Design the moving half of a shear that chops spent component tape, up to 45 tapes at once within x ±280. A straight fixed blade has its edge at y 0, 0.04 below z 0. The moving blade slides on a floor at z 0, under a roof at z 12, between side walls 600.2 apart. At rest it must stay behind y -20, where the tapes hang. An air cylinder pushes it forward by 50 with 400 N, through a rod of 8 on the middle line at z 6, whose M8 thread at rest runs from y -96 to the rod's end at y -82. The room for the blade ends at y -101. Only a channel 26 wide along each side wall runs further back, to y -199. The tape is paper or plastic, the room is dry, and 1,200 blades are made a year.

With 400 N I can't cut 45 tapes at once, so the edge is raked: its middle leads at y -20 and its ends lie 28 further back. It shears one pair of tapes after another, and after 50 mm the ends have passed the fixed edge by 2.

A wide, short slide pushed in the middle tends to cock when only one side cuts. A leg 24 wide at each end runs back in the side channels and makes the guided length 142. With 0.1 play a side, the ends can then lag by about 0.4 mm, well inside that overlap.

The outline is cut from O1 plate, then hardened and ground to 11.9, which leaves 0.1 under the roof. The 45° bevel is on top, so the edge lies in the sliding face. The M8 thread is 14 deep. The rod has no shoulder to stop the blade, so it is screwed in by 10, which puts the blade's back at y -92, and held with thread lock.

CAD program (build123d, mm):

```python
"""Wide moving blade. The brief's y 0 is y 440 here, and its z 0 is z 728."""

from build123d import *

UP = (0, 0, 1)
BACK = (0, 1, 0)
RIGHT = (1, 0, 0)
ORIGIN = (0, 0, 0)
SIDES = (-1, 1)
CUT = Mode.SUBTRACT
WIDE = 650
MODULE_GAP = 5
FRAME_INSET = 4.5
POST_T = 24
SHEAR_Z = 728


def skin_half(size):
    return (size - MODULE_GAP) / 2


def frame_half(size):
    return skin_half(size) - FRAME_INSET


def facing(point, way):
    return Plane(point, z_dir=way).location


def outline(*corners):
    """A closed sketch through (u, v) or (u, v, corner radius)."""
    with BuildSketch(mode=Mode.PRIVATE) as sketch:
        Polygon(*[c[:2] for c in corners], align=None)
        for u, v, radius in (c for c in corners if len(c) > 2 and c[2]):
            fillet(sketch.vertices().sort_by_distance((u, v, 0))[0], radius)
    return sketch.sketch


def prism(axis, span, *sketches, mode=Mode.ADD):
    """Extrudes sketches over a span of an axis. Their (u, v) are (y, z) for X, (x, z) for Y and (x, y) for Z."""
    plane, way = {"X": (Plane.YZ, RIGHT), "Y": (Plane.XZ, BACK), "Z": (Plane.XY, UP)}[axis]
    start = Pos(Vector(way) * min(span)) * plane.location
    extrude([start * face for sketch in sketches for face in sketch.faces()], abs(span[1] - span[0]), dir=way, mode=mode)


def rod(starts, way, d, length, mode=Mode.ADD):
    with Locations(*[facing(start, way) for start in starts]):
        Cylinder(d / 2, length, align=(Align.CENTER, Align.CENTER, Align.MIN), mode=mode)


def drill(starts, way, d, depth):
    rod(starts, way, d, depth, CUT)


MOVING_BLADE_Y, MOVING_BLADE_T, BLADE_RAKE, BLADE_BEVEL, BLADE_TAPPED = (348, 420), 11.9, 28, 45, 14
BLADE_LEG_Y, BLADE_LEG_W = 250, 24
CUTTER_ROD_Z = SHEAR_Z + 6


def blade_half(size):
    return frame_half(size) - POST_T + 6


def cutting_edge(size):
    """Raked back from its middle, so that it shears one pair of tapes after another."""
    half, point = blade_half(size), MOVING_BLADE_Y[1]
    return (half, point - BLADE_RAKE), (0, point), (-half, point - BLADE_RAKE)


def blade_back(half, leg_w, grow, radius):
    """From left to right: a leg at each end keeps the blade from cocking."""
    toe, heel = BLADE_LEG_Y - grow, MOVING_BLADE_Y[0] - grow
    leg = [(half, toe), (half - leg_w, toe), (half - leg_w, heel)]
    return [(side * x, y, radius) for side in SIDES for x, y in leg[::-side]]


def moving_blade_outline(size):
    return outline(*blade_back(blade_half(size), BLADE_LEG_W, 0, 5), *cutting_edge(size))


size = WIDE

edge = [Vector(*at, SHEAR_Z) for at in cutting_edge(size)]
with BuildPart() as part:
    prism("Z", (SHEAR_Z, SHEAR_Z + MOVING_BLADE_T), moving_blade_outline(size))
    for start, end in zip(edge, edge[1:]):
        split(bisect_by=Plane(start, z_dir=Vector(UP).rotate(Axis(ORIGIN, end - start), BLADE_BEVEL)), keep=Keep.BOTTOM)
    drill([(0, MOVING_BLADE_Y[0], CUTTER_ROD_Z)], BACK, 8, BLADE_TAPPED)

result = part.part
```
